- Closes a gel-filled power module and carries two of its M10 terminals.
- Datum: centre of the heat-sink face, z up.
- Housing rim: z 39, 124 x 60 mm with 12 mm corner recesses, wall 2 mm. The lid is glued to it and to both sides of the overhang at its -x end, which also seals the joint against the gel.
- Terminals at x = ±25: nut 16 mm across flats, strap underside at z 47, bolt tip down to z 29.5, torque 12 N m.
- Copper straps 25 x 3 mm stand upright as the lid comes down. Their outer faces are 26 mm from the centre line, on +y at x = 25 and on -y at x = -25. They are folded over the nuts last.
- A third strap, 25 mm wide with an end 26.5 mm wide that must pass through the lid, rises at x = -58.5 to -55.5, beside a housing overhang 27 mm wide.
- Below each terminal: an earthed plate, z 30.35 to 35.35, with a 16 mm bore. Under the bore an insulating tower reaches up to z 27.2. Screw heads 7 mm across reach z 39.35 at x = ±6 and ±44, y = ±21.
- A plastic support for the signal tabs, 30.4 mm wide, stands inside the +x end wall from x = 56, up to z 38.5. The lid backs its top against the push of the plugs.
- Gel is poured after closing, to z 42.
- 20,000 a year.

The bolts set the shape. Each nut drops into a hexagon pocket 8.7 mm deep, and below it a closed well reaches down to z 29, 0.5 mm under the bolt's lowest point. The well is at most 13.8 mm across outside, so it passes into the plate's 16 mm bore.

PBT-GF30 V0 insulates, resists flame and moulds without a slide, as all openings can be drawn up or down. The roof is 2 mm thick with its underside at z 44, which leaves the gel 2 mm to swell.

The slots for the two straps at x = ±25 are 4.5 mm wide for 3 mm copper, with the larger gap on the inside of the fold. Raised seats carry the folded straps at z 47. Two 4 mm holes in these seats serve as filler and vent, and the straps cover them afterwards.

A lip 1.5 mm deep enters the housing and is cut away at the four outer screw heads, the overhang and the tab support. A rib from the roof reaches down to z 37.5 behind the support and backs the top 1 mm of it.

The part in CadQuery (millimetres):

```python
"""Lid."""

import cadquery as cq
from math import radians, tan

BASE_L = 124
BASE_W = 60
WALL, DRAFT, CORE_DRAFT, PLAY, WIDE_PLAY = 2, 1, 0.5, 0.2, 0.5
SCALLOP, SCALLOP_R = 12, 6
SEAM_Z, LID_Z, LID_CHAMFER = 39, 46, 4
LIP_T, LIP_H, LIP_GAP = 1, 1.5, 6.5
RIB_T = 1.5
OVERHANG_W = 27
RIDGE_L, RIDGE_Z, RIDGE_DROP = 8, 48, 1.5
SEAT_W, SEAT_END = 23, 14.5
STACK_X = 25
TERMINAL_Z = 50
STRAP_T = 3
BEND_R = 3
STRAP_HOLE = 11
DC_LEG, AC_LEG = 26, 33.5  # from the stack's axis to the far face of the upright leg
HEX_AF = 16
POCKET_H = 8.7
WELL_H = 18
CUP_T = 1.4
SCREW_X = 19
SCREW_Y = 21
FILL_D = 4
FILL_Y = 16
SUPPORT_X = 56
SUPPORT_W = 30.4
END_W = BASE_W - 2 * SCALLOP
SEAT_Z = TERMINAL_Z - STRAP_T
BACKING_X = SUPPORT_X - 1.5 * PLAY - RIB_T / 2  # rib behind the tab support
STACKS = [(-STACK_X, 0), (STACK_X, 0)]


def dc_sides(y):
    """Points on both DC stacks, y towards the strap's leg"""
    return [(STACK_X, y), (-STACK_X, -y)]


def level(z):
    return cq.Workplane("XY", origin=(0, 0, z))


def plan(z, amount, inset=0, angle=DRAFT):
    """The case's outline, with a scallop round each fixing screw, narrowing by a mould's draft."""
    spread = inset + abs(amount) * tan(radians(angle))
    scallop = (
        cq.Sketch()
        .rect(2 * (SCALLOP + spread), 2 * (SCALLOP + spread))
        .vertices()
        .fillet(SCALLOP_R + spread)
    )
    scallops = (
        level(z + amount)
        .rarray(BASE_L, BASE_W, 2, 2)
        .placeSketch(scallop)
        .extrude(-amount, taper=angle)
    )
    return (
        level(z)
        .rect(BASE_L - 2 * inset, BASE_W - 2 * inset)
        .extrude(amount, taper=angle)
        .cut(scallops)
    )


def hexagon(z, across_flats, amount, angle):
    """A drafted hexagonal prism with flats facing along x"""
    flat_x = across_flats / 2
    corner_y = flat_x * tan(radians(30))
    return (
        level(z)
        .polyline([
            (flat_x, -corner_y),
            (flat_x, corner_y),
            (0, 2 * corner_y),
            (-flat_x, corner_y),
            (-flat_x, -corner_y),
            (0, -2 * corner_y),
        ])
        .close()
        .extrude(amount, taper=angle)
    )


def nut_pocket():
    """Room for a terminal's nut, and a blind well for the bolt's tip"""
    well = level(SEAT_Z).circle(STRAP_HOLE / 2).extrude(-WELL_H, taper=CORE_DRAFT)
    return hexagon(SEAT_Z, HEX_AF + 2 * PLAY, -POCKET_H, CORE_DRAFT).union(well)


def nut_cup(roof_z, wall):
    """The plastic round a nut's pocket and well, hanging from a roof"""
    well = (
        level(roof_z)
        .circle(STRAP_HOLE / 2 + CUP_T)
        .extrude(SEAT_Z - WELL_H - CUP_T - roof_z, taper=CORE_DRAFT)
    )
    return (
        hexagon(roof_z, HEX_AF + 2 * (PLAY + wall), SEAT_Z - POCKET_H - WALL - roof_z, DRAFT)
        .union(well)
        .edges("<Z")
        .fillet(CUP_T)
    )


def ridge():
    """The ridge round the AC strap, bevelled along both sides of its crest"""
    slope = tan(radians(DRAFT))
    crest_y = END_W / 2 - (RIDGE_Z - SEAM_Z) * slope
    run = LID_CHAMFER + RIDGE_DROP * slope
    bevel = (
        cq.Workplane("YZ", origin=(-BASE_L / 2, 0, 0))
        .polyline([
            (crest_y - LID_CHAMFER, RIDGE_Z),
            (crest_y - LID_CHAMFER + 2 * run, RIDGE_Z - 2 * RIDGE_DROP),
            (crest_y - LID_CHAMFER + 2 * run, RIDGE_Z),
        ])
        .close()
        .extrude(RIDGE_L)
    )
    return (
        level(SEAM_Z)
        .center((RIDGE_L - BASE_L) / 2, 0)
        .rect(RIDGE_L, END_W)
        .extrude(RIDGE_Z - SEAM_Z, taper=DRAFT)
        .cut(bevel)
        .cut(bevel.mirror("XZ"))
    )


def ridge_notch():
    """The lid's opening for the overhang and the AC strap."""
    return (
        level(SEAM_Z - LIP_H)
        .center(STRAP_T + WIDE_PLAY - STACK_X - AC_LEG - RIDGE_L / 2, 0)
        .rect(RIDGE_L, OVERHANG_W + 2 * PLAY)
        .extrude(RIDGE_Z - SEAM_Z + LIP_H, taper=CORE_DRAFT)
    )


fold_y, roof_z = DC_LEG - STRAP_T - BEND_R, LID_Z - WALL
lid = plan(SEAM_Z, LID_Z - SEAM_Z).faces(">Z").edges().chamfer(LID_CHAMFER)
# Ridge round the AC strap
lid = lid.union(ridge())
# Seats under the two DC straps
seats = (
    level(LID_Z)
    .pushPoints(dc_sides((fold_y - SEAT_END) / 2))
    .rect(SEAT_W, fold_y + SEAT_END)
    .extrude(SEAT_Z - LID_Z, taper=DRAFT)
)
lid = lid.union(seats)
# Lip and hollow underside
lid = lid.union(plan(SEAM_Z, -LIP_H, WALL + PLAY))
hollow = (
    plan(SEAM_Z - LIP_H, roof_z - SEAM_Z + LIP_H, WALL + PLAY + LIP_T)
    .faces(">Z")
    .edges()
    .chamfer(LIP_T)
)
lid = lid.cut(hollow)
for x, y in STACKS:
    lid = lid.union(nut_cup(roof_z, WALL).translate((x, y, 0)))
    lid = lid.cut(nut_pocket().translate((x, y, 0)))
# filler and vent for the gel
fillers = (
    level(SEAT_Z)
    .pushPoints(dc_sides(FILL_Y))
    .circle(FILL_D / 2)
    .extrude(roof_z - SEAT_Z, taper=DRAFT)
)
lid = lid.cut(fillers)
# room for the clamp screws' heads
heads = (
    level(SEAM_Z - LIP_H)
    .rarray(2 * (STACK_X + SCREW_X), 2 * SCREW_Y, 2, 2)
    .rect(3 * LIP_GAP, LIP_GAP)
    .extrude(2 * LIP_H)
    .intersect(plan(SEAM_Z - LIP_H, 2 * LIP_H, WALL, angle=0))
)
lid = lid.cut(heads)
# The lip steps back behind the tab support's top
step = level(SEAM_Z - LIP_H).center(SUPPORT_X - WIDE_PLAY, 0).box(
    SCALLOP, END_W, LIP_H, centered=(False, True, False)
)
lid = lid.cut(step)
rib = (
    level(roof_z)
    .center(BACKING_X, 0)
    .rect(RIB_T, SUPPORT_W)
    .extrude(SEAM_Z - LIP_H - roof_z, taper=CORE_DRAFT)
)
lid = lid.union(rib)
# Slots for the three straps
slot_w = STRAP_T + 3 * WIDE_PLAY  # wider on the inside of the fold
slots = (
    level(LID_Z)
    .pushPoints(dc_sides(DC_LEG + WIDE_PLAY - slot_w / 2))
    .rect(OVERHANG_W, slot_w)
    .extrude(-LID_CHAMFER, taper=CORE_DRAFT)
)
lid = lid.cut(slots).cut(ridge_notch())

result = lid
```
